Behind a delivery robot's front shell, two upright 16 mm square posts stand 220 mm apart between centres, each with two M4 threads 110 mm apart in height, and a circuit board, a modem and a radar have to be carried on them. From the middle of those four fixings, the radar (56 x 44 x 16 mm, 60 g, two M4 threads 40 mm apart, cable from the centre of its back) must face forward at 43 mm to the left and 56 up; the board (116 x 84 mm, M3 fixings at 106 x 74) and the modem (62 x 50 x 22 mm, 105 g, M4 threads 46 mm apart) may sit anywhere between the posts, behind the radar's plane. The place is sheltered but damp, and the yearly need is 50.

The parts weigh a few hundred grams, so a flat 2 mm plate of 5052 will do, laser-cut with all its holes. It is 236 × 140 mm, which brings its sides flush with the posts' outer faces.

The posts leave 204 mm between them. Board and modem side by side take 178. With the board centred 38 mm to the left and the modem 64 to the right, the gaps are 6 mm at one post, 13 between the units and 7 at the other post.

The radar goes on the front face. Its cable comes back through a 16 mm hole whose lower edge is 48 mm up, clear of the board's top edge at 42. The board stands on pressed-in standoffs in 4.2 mm holes, so its solder side stays off the metal. Plate, radar, modem and board are built on the bench and go in as one unit with four screws.

The part in OpenSCAD (millimetres):

```openscad
// Front carrier, lying on its front face: x points to the robot's right, y up and z to the rear.

$fn = 96;

SHEET_T = 2;
UPRIGHT_Y = 110;
CARRIER_SIZE = [236, 140, 6];  // width, height, corner radius
CARRIER_PITCH = 110;
BODY_BOARD = [116, 84];
BODY_BOARD_AT = [-38, 0];
BOARD_EDGE = 5;
MODEM_AT = [64, -5];
MODEM_PITCH = 46;
RADAR_AT = [-43, 56];
RADAR_PITCH = 40;
eps = 0.01;

function grid(pitch, centre = [0, 0]) =
    [for (sx = [-1, 1], sy = [-1, 1]) centre + [sx * pitch[0] / 2, sy * pitch[1] / 2]];

function pair(pitch, centre = [0, 0]) =
    [for (k = [-1, 1]) centre + [k * pitch / 2, 0]];

function board_holes(size, centre = [0, 0]) =
    grid([for (s = size) s - 2 * BOARD_EDGE], centre);

CARRIER_SCREWS = grid([2 * UPRIGHT_Y, CARRIER_PITCH]);
BODY_STANDOFFS = board_holes(BODY_BOARD, BODY_BOARD_AT);

module rounded_plate(size, t) {
    r = size[2];
    linear_extrude(t)
        offset(r = r)
            square([size[0] - 2 * r, size[1] - 2 * r], center = true);
}

// Round holes through the sheet.
module holes(d, places) {
    for (p = places)
        translate([p[0], p[1], -eps])
            cylinder(d = d, h = SHEET_T + 2 * eps);
}

difference() {
    rounded_plate(CARRIER_SIZE, SHEET_T);
    holes(4.5, concat(CARRIER_SCREWS, pair(MODEM_PITCH, MODEM_AT), pair(RADAR_PITCH, RADAR_AT)));
    holes(4.2, BODY_STANDOFFS);
    holes(16, [RADAR_AT]);
}
```
